A colour screen sits in the top of an aluminium desk unit, and needs a clear cover that also makes the rear strip of the deck one dark, glossy surface.

Measured from the screen's centre:
- The screen is 66 x 26 mm, and its face lies 0.7 mm below the cover's underside.
- The cover lies on a foam adhesive frame with a 68 x 27 mm window.
- The land is 200 mm wide and 33 mm deep. A ledge 1.5 mm high bounds it at the front; the other three sides are the case's edges, with 1.5 mm corners.
- A finger may press with 50 N over the screen without the cover touching it.
- Indoor use, warming by up to 30 K.
- 2,500 a year, with no mould to pay for.

With no mould allowed, the cover is a flat plate: smoked cast acrylic, laser cut to 200 x 33 mm. It fills the land, and its 1.5 mm corners follow the case. The smoke tint hides the screen's border, while the lit screen shows through.

Thickness follows from the finger. Across the 27 mm window, 50 N bends a 2 mm plate 0.18 x 50 x 27² / (3000 x 2³) = 0.27 mm, within the 0.7 mm gap. A 1.5 mm plate would bend 0.65 mm and nearly touch. The stress at 2 mm is about 16 MPa under a 10 mm fingertip. That is fine for a press but has little to spare for a lasting load, so it should be tested.

Acrylic grows more than aluminium: about 0.3 mm over 200 mm at 30 K. The plate therefore has no screw holes or clips, and leaves that movement to the foam.

The part in FreeCAD (millimetres):

```python
"""Lens."""

import FreeCAD as App
import Part
from FreeCAD import Vector

WIDTH, DEPTH = 200, 124  # the case's top face
CORNER_R = 1.5
BAND_REAR = 29
LENS_W, LENS_T = DEPTH / 2 - BAND_REAR, 2

lens = Part.makeBox(WIDTH, LENS_W, LENS_T, Vector(-WIDTH / 2, -LENS_W / 2, 0))
upright = [
    e for e in lens.Edges
    if abs(e.Vertexes[0].Z - e.Vertexes[-1].Z) > LENS_T / 2
]
result = lens.makeFillet(CORNER_R, upright)

Part.show(result)
```
